Front chassis of a low driverless rack carrier, 200 a year. Datum: floor under the middle of the drive axle.

- Wheel drives bolt to upright faces 315 mm either side: M10 at 108 mm before and behind the axle, 48 and 118 mm up, with 8 mm dowels at 90 mm.
- Two casters stand 415 mm in front, 145 mm either side, mounting face 103 mm up, M8 at ±28 × ±52 mm.
- The rear chassis hinges on 25 mm pins 80 mm behind the axle, 60 mm up, with equal stop pins 110 mm up; its lugs need slots from 260 to 290 mm off the middle.
- The load carrier pivots on 20 mm pins 250 mm in front, 146 mm up, and is 559 mm wide there. It brings up to 13 kN on the pair.
- A camera looks down through the centre and needs 70 mm.
- The hinge's spring stands on the middle line 215 mm behind the axle, on a seat 48 mm up with one M10. It presses down with 356 N on a level floor.
- Four cover pillars stand 72 mm up on M6: two 165 mm in front and 352 mm either side, two 365 mm in front and 278 mm either side.
- Two motor drivers sit 38 mm up, with M5 at 192 and 332 mm in front, 331 and 359 mm either side. A tray lies on the caster pockets, 118 mm up, with M5 at 424 mm in front, 90 and 200 mm either side.
- The camera's bracket takes M4, 83 mm up, 52.5 mm in front and 47.5 mm behind, 18 mm either side. Two button panels (M4, 93 mm up) and their lamps (M3, 51 mm up) face 25° either side of straight ahead.
- The skirt's inside is 393 mm off the middle; keep 20 mm off the floor.

So many seats at different heights and directions would make a long weldment, and the mass counts. I sand-cast it in A356, heat-treat it to T6 and mill only the seats.

It is a tub with a 7 mm floor and a rim. Walls have 1° of draft, and seats carry 4 mm of stock where the draft takes most. The casters sit up inside round pockets, which keeps the floor at 22 mm.

Rails 14 mm thick and 48 mm high run from the pivot ears to the axle. With 6.5 kN on one ear, the moment is 6.5 × 165 × 250 / 415 = 646 Nm. If the rail alone took it, that would be about 130 MPa; floor and rim share it. Two cross ribs beside the axle tie the drive faces together.

The ears' inner faces are milled 560 mm apart, which leaves the carrier 0.5 mm a side. The 70 mm camera hole goes straight through the floor.

CAD program (build123d, mm):

```python
"""Main frame."""

import math
from functools import cache
from build123d import *

SIDES = (-1, 1)  # near, far
CORNERS = [(a, b) for a in SIDES for b in SIDES]
ON = (Align.CENTER, Align.CENTER, Align.MIN)
UNDER = (Align.CENTER, Align.CENTER, Align.MAX)
PITCH = {3: 0.5, 4: 0.7, 5: 0.8, 6: 1, 8: 1.25, 10: 1.5, 12: 1}
CLEAR = {3: 3.4, 4: 4.5, 5: 5.5, 6: 6.6, 8: 9, 10: 11}
DOWEL_TIGHT = 0.02
NOSE, TAIL, BODY_R, BODY_Y, CORNER = 576, 556, 630, 396, 50  # ends from the axle, radius of their arcs, half width and corner radius, at the hem
ARC_X = {-1: BODY_R - NOSE, 1: TAIL - BODY_R}  # centres of the front and rear arcs
HEM_Z = 62
DECK_Z = 244
CHEEK = 25  # direction of the button panels and lights
REAR_CHEEK, REAR_DROP = 28, 10  # direction of the rear panel, and how much lower it stands
PILLARS = [(165, 352), (365, 278)]
PILLAR_Z = 72
PILLAR_THREAD = (6, 15)
PANEL_T = 3
SKIRT_Z = 22
SKIRT_SCREW_X, SKIRT_SCREW_Z = (200, 350), 48  # above the bumper
PEG_D = 4
PEG_Y = 100
PEG_Z = 33
LEAD_HOLE, LEAD_X, LEAD_Z = 8, 262, 34  # for the bumper's lead and its plug
PANEL_SCREW_Z = 93
BUTTON_Z = 112
SEAT_Y = 315
DRIVE_BOLT_X, DRIVE_BOLT_Z, DRIVE_DOWEL, DRIVE_DOWEL_Z = 108, (48, 118), 8, 90
FLOOR_T, RIM_T, RIM_Z, LOW_RIM_Z, RIM_END, LOW_RIM_AT = 7, 9, 58, 39, 146, 36.5
STOCK, CAST_DRAFT, CAST_FILLET, SEAT_CORNER = 4, 1, 3, 10.5  # the stock is what is left on a milled face where the draft takes most
RAIL_Y, RAIL_Z, CROSS_X, CROSS_Z = (286, 300), 70, (339, 350), 88
AXLE_RIBS, AXLE_RIB_Z, AXLE_SEAT_Y = [(-58, -47), (42, 53)], 83, 110  # milled under the cameras and the carrier's spine
CASTER_X = 415
CASTER_Y = 145
CASTER_H = 103
CASTER_BOLT = (28, 52)
CASTER_ROOM = 75
CASTER_WALL = 7.5
CASTER_SEAT_R = 69
TRAY_Z = 118
HINGE_X, HINGE_Z, HINGE_D, HINGE_BUSH = 80, 60, 25, 28
STOP_PIN_Z, STOP_HOLE, STOP_HOLE_X = 110, 33, HINGE_X - 0.5  # in a dip a second pin in each fork meets the side of a wide hole in the lug; over a crest it stays 1 clear
FORK_Y, FORK_IN, FORK_ROOT, FORK_TIP, FORK_TOP, BOSS_Z = (260, 290), 240, 48, 104, 130, 132
LUG_X, LUG_Y, LUG_TOP, LUG_CORNER, LUG_ARM_Z = (58, 114), (261.7, 288.3), 135, 12, 66
PIVOT_X, PIVOT_Z, EAR_Y, EAR_R, EAR_SEAT = -250, 146, (280, 304), 28, 39
SWING_X = 300
SWING_Z = 85
SPRING_X = 215
TONGUE_W = 38
TONGUE_Z = 48
BRIDGE_Y = 42
BRIDGE_Z = 110
BAY_Y, BAY_Z, BAY_X = 345, 38, (192, 332)
EYE_D, CAMERA_FOOT = 70, 28
FIXTURE_HOLES = [(215, 150), (300, 345)]
TRAY_SCREW = 55
LAMP_R = BODY_R - 27
LAMP_Z = 51
LAMP_SCREW = 56
CHARGE_X, CHARGE_SCREW = TAIL - 25, 48
PIN_D = 20
STUB_FLANGE = 48
STUB_SCREW_R = 18
BATTERY_X = 424
STRAP_X = 398
STRAP_FOOT = 23
STRAP_BOSS = 22
BATTERY_W = 700
STRAP_SCREW_Y = BATTERY_W / 2 + STRAP_FOOT - 8
CASTERS = [(e * CASTER_X, s * CASTER_Y) for e in SIDES for s in SIDES]


def polar(r, angle, about=(0, 0)):
    return about[0] + r * math.cos(math.radians(angle)), about[1] + r * math.sin(math.radians(angle))


def circle_of(r, count, first=0):
    return [polar(r, first + 360 * k / count) for k in range(count)]


def arc_centre(angle):
    """The centre of the end arc that lies in this direction."""
    return ARC_X[1 if abs(angle) < 90 else -1], 0


def on_arc(r, angle):
    return polar(r, angle, arc_centre(angle))


PIVOT = (PIVOT_X, PIVOT_Z)


def outward(side, x, y, z):
    """A place on the near or far side, with its z pointing out and its y up."""
    return Pos(x, side * y, z) * Rot(0, 0, 90 + 90 * side) * Rot(90, 0, 0)


def radial(angle, r, z, tilt=0):
    """A place on an end arc, with its z pointing out and its y up."""
    return Pos(*on_arc(r, angle), z) * Rot(0, 0, angle) * Rot(0, -tilt, 0) * Location(Plane.YZ)


def endwise(end, x, y, z):
    """A place at the front or rear, with its z pointing out along the robot and its y up."""
    return Pos(x, y, z) * Rot(0, 0, 90 - 90 * end) * Location(Plane.YZ)


def tapped(d, depth):
    """Cuts a blind thread, with the tap drill's hole three pitches further, at the current places."""
    Cylinder(d / 2, depth, align=UNDER, mode=Mode.SUBTRACT)
    Cylinder(round(d - PITCH[d], 1) / 2, depth + 3 * PITCH[d], align=UNDER, mode=Mode.SUBTRACT)


def outline(points, radius=0, plane=Plane.XY):
    with BuildSketch(plane) as shape:
        turn = sum(a[0] * b[1] - a[1] * b[0] for a, b in zip(points, [*points[1:], points[0]]))
        Polygon(*(points if turn > 0 else points[::-1]), align=None)
        if radius:
            fillet(shape.vertices(), radius)
    return shape.sketch


def round_face(d):
    with BuildSketch() as shape:
        Circle(d / 2)
    return shape.sketch


@cache
def plan(inset=0):
    with BuildSketch() as shape:
        Rectangle(3 * BODY_R, 2 * (BODY_Y - inset))
        for x in ARC_X.values():
            with Locations((x, 0)):
                Circle(BODY_R - inset, mode=Mode.INTERSECT)
        fillet([v for v in shape.vertices() if abs(v.Y) > 1], CORNER - inset)
    return shape.sketch


def pillar_places(end):
    return [(end * x, s * y) for x, y in PILLARS for s in SIDES]


def skirt_screws(end, inset=0):
    return [outward(s, end * x, BODY_Y - inset, SKIRT_SCREW_Z) for x in SKIRT_SCREW_X for s in SIDES]


def pegs(end, inset=0):
    return [endwise(end, ARC_X[end] + end * math.sqrt((BODY_R - inset) ** 2 - PEG_Y**2), s * PEG_Y, PEG_Z) for s in SIDES]


def lead_place(end, inset=0):
    return outward(1, end * LEAD_X, BODY_Y - inset, LEAD_Z)


def stocked(top):
    """How far the foot of an upstand of this height stands out from a milled side."""
    return STOCK + (top - SKIRT_Z) * math.tan(math.radians(CAST_DRAFT))


def stand(foot, top, blend):
    """Adds a drafted upstand to a casting; blend runs it into the floor with a fillet."""
    with BuildPart() as upstand:
        extrude(Pos(0, 0, SKIRT_Z) * foot, top - SKIRT_Z, taper=CAST_DRAFT)
        if blend:
            extrude(Pos(0, 0, SKIRT_Z) * offset(foot, CAST_FILLET + 0.5, mode=Mode.PRIVATE), FLOOR_T)
            fillet(upstand.faces().filter_by(Plane.XY).sort_by(Axis.Z)[1].inner_wires()[0].edges(), CAST_FILLET)
    add(upstand.part)


def rib(xs, ys, top, radius=3, blend=False):
    """Adds a rib or pad, on both sides of the middle."""
    for s in SIDES if ys[0] != -ys[1] else (1,):
        stand(outline([(x, s * y) for x, y in ((xs[0], ys[0]), (xs[1], ys[0]), (xs[1], ys[1]), (xs[0], ys[1]))], radius), top, blend)


def boss(places, d, top):
    for at in places:
        stand(Pos(*at) * round_face(d), top, True)


def caster_room():
    """The core of a caster pocket."""
    with BuildPart() as room:
        height = CASTER_H - STOCK - SKIRT_Z
        Cone(CASTER_ROOM, CASTER_ROOM - height * math.tan(math.radians(CAST_DRAFT)), height, align=ON)
        fillet(room.edges().group_by(Axis.Z)[-1], 4)
    return room.part


def ear_place(end):
    return PIVOT if end < 0 else (SWING_X, SWING_Z)


def panel_places(end):
    return [radial(180 - s * CHEEK, LAMP_R, BUTTON_Z) for s in SIDES] if end < 0 else [radial(REAR_CHEEK, LAMP_R, BUTTON_Z - REAR_DROP)]


def panel_screws(end):
    return [place * Pos(u * LAMP_SCREW, PANEL_SCREW_Z - BUTTON_Z, 0) for place in panel_places(end) for u in SIDES]


def laid_flat(place):
    """The point on the floor under a place on an end arc, with its y pointing in."""
    return Pos(0, 0, -place.position.Z) * place * Rot(-90, 0, 0)


def tub(end):
    """What the two castings share: floor, rim, caster pockets, pads, the carrier's ears and the panels' posts."""
    edge = PANEL_T - stocked(RIM_Z)
    with BuildPart() as casting:
        with BuildSketch(Plane.XY.offset(SKIRT_Z)):
            add(plan(edge))
            with Locations((end * (RIM_END + BODY_R / 2), 0)):
                Rectangle(BODY_R, 2 * BODY_R, mode=Mode.INTERSECT)
        extrude(amount=RIM_Z - SKIRT_Z, taper=CAST_DRAFT)
        with BuildPart(mode=Mode.SUBTRACT) as hollow:
            with BuildSketch(Plane((0, 0, RIM_Z), (1, 0, 0), (0, 0, -1))):
                add(plan(PANEL_T + RIM_T - 2))
                with Locations(*[(0, s * (RAIL_Y[1] - 5 + BODY_Y / 2)) for s in SIDES]):
                    Rectangle(2 * (RIM_END + RIM_T), BODY_Y, mode=Mode.SUBTRACT)
            extrude(amount=RIM_Z - SKIRT_Z - FLOOR_T, taper=CAST_DRAFT)
            fillet(hollow.edges().group_by(Axis.Z)[0], CAST_FILLET)
        if end < 0:
            notch = outline([(-BODY_Y, 0), *(on_arc(r, 180 + s * LOW_RIM_AT) for r, s in ((BODY_R - CORNER, 1), (2 * BODY_R, 1), (2 * BODY_R, -1), (BODY_R - CORNER, -1)))], plane=Plane.XY.offset(LOW_RIM_Z))
            extrude(notch, RIM_Z, taper=-CAST_DRAFT, mode=Mode.SUBTRACT)
        rib(sorted(end * x for x in CROSS_X), (-RAIL_Y[1], RAIL_Y[1]), CROSS_Z, blend=True)
        boss([c for c in CASTERS if c[0] * end > 0], 2 * (CASTER_ROOM + CASTER_WALL), TRAY_Z + STOCK)
        boss(pillar_places(end), 26, PILLAR_Z + STOCK)
        for x in BAY_X:
            rib((end * x - 10, end * x + 10), (BAY_Y - 24, BAY_Y + 24), BAY_Z + STOCK, 5, True)
        x, z = ear_place(end)
        top = z + EAR_R - 2
        rib((x - EAR_R - 2, x + EAR_R + 2), (EAR_Y[0] - stocked(top), EAR_Y[1] + stocked(top)), top)
        for place in panel_screws(end):
            top = place.position.Z + 5
            stand(laid_flat(place) * outline([(-9, -stocked(top)), (9, -stocked(top)), (9, 18), (-9, 18)], 3), top, False)
    return casting.part


def main_casting():
    inner, outer = FORK_Y[1] - stocked(BOSS_Z), SEAT_Y + stocked(BOSS_Z)
    with BuildPart() as casting:
        add(tub(-1))
        rib((-RIM_END - 5, AXLE_RIBS[1][1] - 2), (-SEAT_Y + 2, SEAT_Y - 2), SKIRT_Z + FLOOR_T)
        rib((-CROSS_X[1] + 1, AXLE_RIBS[0][1] - 1), RAIL_Y, RAIL_Z, blend=True)
        for xs in AXLE_RIBS:
            rib(xs, (-SEAT_Y + 6, SEAT_Y - 6), AXLE_RIB_Z + STOCK, blend=xs[0] < 0)
        rib((-DRIVE_BOLT_X - 18, -DRIVE_BOLT_X + 18), (FORK_Y[1], outer), BOSS_Z)
        rib((DRIVE_BOLT_X - 18, DRIVE_BOLT_X + 18), (inner, outer), BOSS_Z)
        rib((AXLE_RIBS[1][0] + 1, DRIVE_BOLT_X), (inner, outer), BOSS_Z)
        rib((AXLE_RIBS[1][0] + 1, FORK_TIP), (FORK_IN, FORK_Y[0] + stocked(FORK_TOP + STOCK)), FORK_TOP + STOCK)
        rib((AXLE_RIBS[1][0] + 2, SPRING_X + TONGUE_W / 2), (-TONGUE_W / 2, TONGUE_W / 2), TONGUE_Z + STOCK, 8)
    return casting.part


def sub_casting():
    arm = (LUG_Y[0] - stocked(LUG_TOP), LUG_Y[1] + stocked(LUG_TOP))
    with BuildPart() as casting:
        add(tub(1))
        rib((LUG_X[0] + 3, RIM_END + 5), (-FORK_IN + 8, FORK_IN - 8), SKIRT_Z + FLOOR_T)
        slot = outline([(0, -TONGUE_W / 2 - 4), (SPRING_X + TONGUE_W / 2 + 6, -TONGUE_W / 2 - 4), (SPRING_X + TONGUE_W / 2 + 6, TONGUE_W / 2 + 4), (0, TONGUE_W / 2 + 4)], 10, Plane.XY.offset(SKIRT_Z))
        extrude(slot, FLOOR_T + 1, taper=-CAST_DRAFT, mode=Mode.SUBTRACT)
        rib((RIM_END - 4, CROSS_X[1] - 1), (RAIL_Y[0] - 1, RAIL_Y[1] - 1), RAIL_Z)
        rib(LUG_X, arm, LUG_TOP, LUG_CORNER)
        rib((HINGE_X, RIM_END + 44), (LUG_Y[0] + 0.5, arm[1] - 0.5), LUG_ARM_Z)
        boss([(SPRING_X, s * BRIDGE_Y) for s in SIDES], 24, BRIDGE_Z + STOCK)
        boss(strap_screws(), STRAP_BOSS, BAY_Z + STOCK)
        rib((CHARGE_X - 10, CHARGE_X + 16), (CHARGE_SCREW - 10, CHARGE_SCREW + 10), HEM_Z + STOCK, 5)
    return casting.part


def lamp_screws():
    return [radial(180 - s * CHEEK, LAMP_R, LAMP_Z) * Pos(u * LAMP_SCREW, 0, 0) for s in SIDES for u in SIDES]


def seat(xs, ys, z):
    """Fields that are milled down to z, on both sides of the middle."""
    return [(outline([(x, s * y) for x, y in ((xs[0], ys[0]), (xs[1], ys[0]), (xs[1], ys[1]), (xs[0], ys[1]))], SEAT_CORNER), z) for s in (SIDES if ys[0] != -ys[1] else (1,))]


def frame_seats(end):
    through = SKIRT_Z - 0.5
    seats = seat((end * CASTER_X - 90, end * CASTER_X + 90), (CASTER_Y - 90, CASTER_Y + 90), TRAY_Z)
    for x, y in PILLARS:
        seats += seat((end * x - 15, end * x + 15), (y - 15, y + 15), PILLAR_Z)
    for x in BAY_X:
        seats += seat((end * x - 12, end * x + 12), (BAY_Y - 28, BAY_Y + 28), BAY_Z)
    x, z = ear_place(end)
    for ys in ((EAR_Y[0] - 24, EAR_Y[0]), (EAR_Y[1], EAR_Y[1] + 24)):
        seats += seat((x - EAR_SEAT, x + EAR_SEAT), ys, z - STUB_FLANGE / 2 - 2)
    for place in panel_screws(end):
        seats.append((laid_flat(place) * outline([(-19, -24), (19, -24), (19, 0), (-19, 0)], SEAT_CORNER), (LOW_RIM_Z if end < 0 else RIM_Z) + 1))
    if end < 0:
        seats += seat((-RIM_END + 4, RIM_END), (SEAT_Y, SEAT_Y + 24), through)
        seats += seat((FORK_ROOT, RIM_END), FORK_Y, through)
        seats += seat((FORK_ROOT - 24, FORK_ROOT + 24), FORK_Y, AXLE_RIB_Z + STOCK + 2)
        seats += seat((FORK_ROOT - 18, FORK_TIP + 10), (FORK_IN - 10, FORK_Y[0] + 14), FORK_TOP)
        for xs in AXLE_RIBS:
            seats += seat((xs[0] - 14, xs[1] + 14), (-AXLE_SEAT_Y, AXLE_SEAT_Y), AXLE_RIB_Z)
        seats.append((round_face(EYE_D), through))  # the floor camera looks through it
        seats += seat((SPRING_X - 24, SPRING_X + 34), (-32, 32), TONGUE_Z)
    else:
        seats += seat((HINGE_X - 40, RIM_END - 6), (LUG_Y[0] - 24, LUG_Y[0]), through)
        seats += seat((HINGE_X - 40, RIM_END - 6), (LUG_Y[1], LUG_Y[1] + 24), through)
        seats += seat((SPRING_X - 14, SPRING_X + 14), (BRIDGE_Y - 14, BRIDGE_Y + 14), BRIDGE_Z)
        seats += seat((STRAP_X - 14, STRAP_X + 14), (STRAP_SCREW_Y - 14, STRAP_SCREW_Y + 14), BAY_Z)
        seats += seat((CHARGE_X - 15, CHARGE_X + 21), (CHARGE_SCREW - 15, CHARGE_SCREW + 15), HEM_Z)
    return seats


def stub_screws(place):
    return [place * Pos(*at) for at in circle_of(STUB_SCREW_R, 3, 90)]


def bay_screws(end, side):
    return [(end * x, side * BAY_Y + w * 14) for x in BAY_X for w in SIDES]


def caster_screws(end):
    return [(x + a * CASTER_BOLT[0], y + b * CASTER_BOLT[1]) for x, y in CASTERS if x * end > 0 for a, b in CORNERS]


def tray_screws(end):
    return [(end * BATTERY_X, s * CASTER_Y + w * TRAY_SCREW) for s, w in CORNERS]


def strap_screws():
    return [(STRAP_X, s * STRAP_SCREW_Y) for s in SIDES]


def camera_feet():
    return [(sum(xs) / 2, s * (CAMERA_FOOT - 10)) for xs in AXLE_RIBS for s in SIDES]


def top_threads(end):
    """Threads from above: places, the face's height, size, and depth (0 goes through)."""
    threads = [(caster_screws(end), TRAY_Z, 8, 0), (tray_screws(end), TRAY_Z, 5, 0), (pillar_places(end), PILLAR_Z, *PILLAR_THREAD), ([at for s in SIDES for at in bay_screws(end, s)], BAY_Z, 5, 0)]
    if end < 0:
        return threads + [(camera_feet(), AXLE_RIB_Z, 4, 12), ([(SPRING_X, 0)], TONGUE_Z, 10, 0)]
    return threads + [([(SPRING_X, s * BRIDGE_Y) for s in SIDES], BRIDGE_Z, 8, 20), ([(CHARGE_X, s * CHARGE_SCREW) for s in SIDES], HEM_Z, 5, 14), (strap_screws(), BAY_Z, 5, 0)]


def hinge_pins():
    return [outward(s, HINGE_X, SEAT_Y, z) for z in (HINGE_Z, STOP_PIN_Z) for s in SIDES]


def side_holes(end):
    """Holes across the frame: places on their faces, size, depth, and how they are finished."""
    (x, z), (inner, outer) = ear_place(end), EAR_Y
    ears = [outward(s, x, outer, z) for s in SIDES]
    holes = [(ears, PIN_D, outer - inner, "reamed"), ([p for ear in ears for p in stub_screws(ear)], 6, outer - inner, "tapped"), (skirt_screws(end, PANEL_T), 3, RIM_T, "tapped"),
             ([lead_place(end, PANEL_T)], LEAD_HOLE, RIM_T, "drilled"), ([p * Pos(0, 0, 1) for p in pegs(end, PANEL_T)], PEG_D - DOWEL_TIGHT, RIM_T + 2, "reamed"), (panel_screws(end), 4, 18, "tapped")]
    if end > 0:
        return holes + [([outward(s, x, LUG_Y[1], z) for s in SIDES], d, LUG_Y[1] - LUG_Y[0], "reamed") for x, z, d in ((HINGE_X, HINGE_Z, HINGE_BUSH), (STOP_HOLE_X, STOP_PIN_Z, STOP_HOLE))]
    return holes + [
        (hinge_pins(), HINGE_D, SEAT_Y - FORK_IN, "reamed"),
        ([outward(s, e * DRIVE_BOLT_X, SEAT_Y, z) for s in SIDES for e in SIDES for z in DRIVE_BOLT_Z], 10, SEAT_Y - RAIL_Y[0], "tapped"),
        ([outward(s, e * DRIVE_BOLT_X, SEAT_Y, DRIVE_DOWEL_Z) for s in SIDES for e in SIDES], DRIVE_DOWEL - DOWEL_TIGHT, SEAT_Y - FORK_Y[1], "reamed"),
        (lamp_screws(), 3, 18, "tapped"),
    ]


def fixture_holes(end):
    return [(end * x, s * y) for x, y in FIXTURE_HOLES for s in SIDES]


end = -1

with BuildPart() as part:
    add(main_casting() if end < 0 else sub_casting())
    extrude(plan(PANEL_T), DECK_Z, dir=(0, 0, 1), mode=Mode.INTERSECT)
    with Locations(*[(x, y, SKIRT_Z) for x, y in CASTERS if x * end > 0]):
        add(caster_room(), mode=Mode.SUBTRACT)
        Cylinder(CASTER_SEAT_R, CASTER_H - SKIRT_Z, align=ON, mode=Mode.SUBTRACT)
    extrude([(Pos(0, 0, z) * field).face() for field, z in frame_seats(end)], DECK_Z, dir=(0, 0, 1), mode=Mode.SUBTRACT)
    with Locations(*fixture_holes(end)):
        Hole(CLEAR[6] / 2)
    for places, z, d, depth in top_threads(end):
        with Locations(*[(x, y, z) for x, y in places]):
            tapped(d, depth) if depth else Hole(d / 2, z)
    for places, d, depth, _ in side_holes(end):
        with Locations(*places):
            Hole(d / 2, depth + 1)

result = part.part
```
